At each short end of a transformer tank's mouth, a flange piece is needed to carry the cover's gasket and take five M12 cover bolts. Measured outward from the mouth's inner face, the tank wall below is 6 mm thick, a 5 mm square stop bar sits on top at 0 to 5 mm, the gasket covers 10 to 62 mm, and the bolts stand at 35 mm, 108 mm apart about the tank's centreline; the flanges of the long sides run past both ends, with inner edges 289 mm from that line and their tops level with this piece. A test at 0.35 bar pulls each bolt with about 660 N, a copper earth link bears on the underside at one end's middle bolt, and 800 pieces a year go into outdoor tanks.

What is asked for is a flat, weldable seat for a gasket that reaches 62 mm out from the mouth. A 63 mm wide flat bar covers it with 1 mm to spare. It is sawn to 578 mm, so it fits between the long flanges, and is then drilled. Cutting a whole frame from one plate would waste the middle.

The bar is 8 mm thick. In the pressure test the bolts bend it where it leaves the wall, 29 mm away: 660 x 29 / (108 x 8² / 6) = 17 MPa. The gasket's own force bends it little, because its middle lies only 1 mm from the bolt line.

The five holes are 14 mm, which gives each bolt 2 mm of play for the distortion of welding. S235 suits the welds to wall and flanges. The bar is painted afterwards, with the earth link's spot left bare for contact.

The model, in CadQuery:

```python
"""End rim bar. The origin is the middle of its underside; x points outward, and the mouth's inner face is at x = -31.5."""

import cadquery as cq

TANK_L, TANK_W = 1190, 590
COLLAR_T = 6
RIM_T = 8
RIM_W = 63
MOUTH_L, MOUTH_W = TANK_L - 2 * COLLAR_T, TANK_W - 2 * COLLAR_T
BOLT_L = 1248
BOLT_W = 648
BOLT_SPACES_Y = 6
BOLT_HOLE = 14
BOLT_YS = [BOLT_W * (k / BOLT_SPACES_Y - 0.5) for k in range(1, BOLT_SPACES_Y)]

result = (
    cq.Workplane("XY")
    .box(RIM_W, MOUTH_W, RIM_T, centered=(True, True, False))
    .faces(">Z")
    .workplane(origin=(0, 0, 0))
    .pushPoints([((BOLT_L - MOUTH_L - RIM_W) / 2, y) for y in BOLT_YS])
    .hole(BOLT_HOLE)
)
```
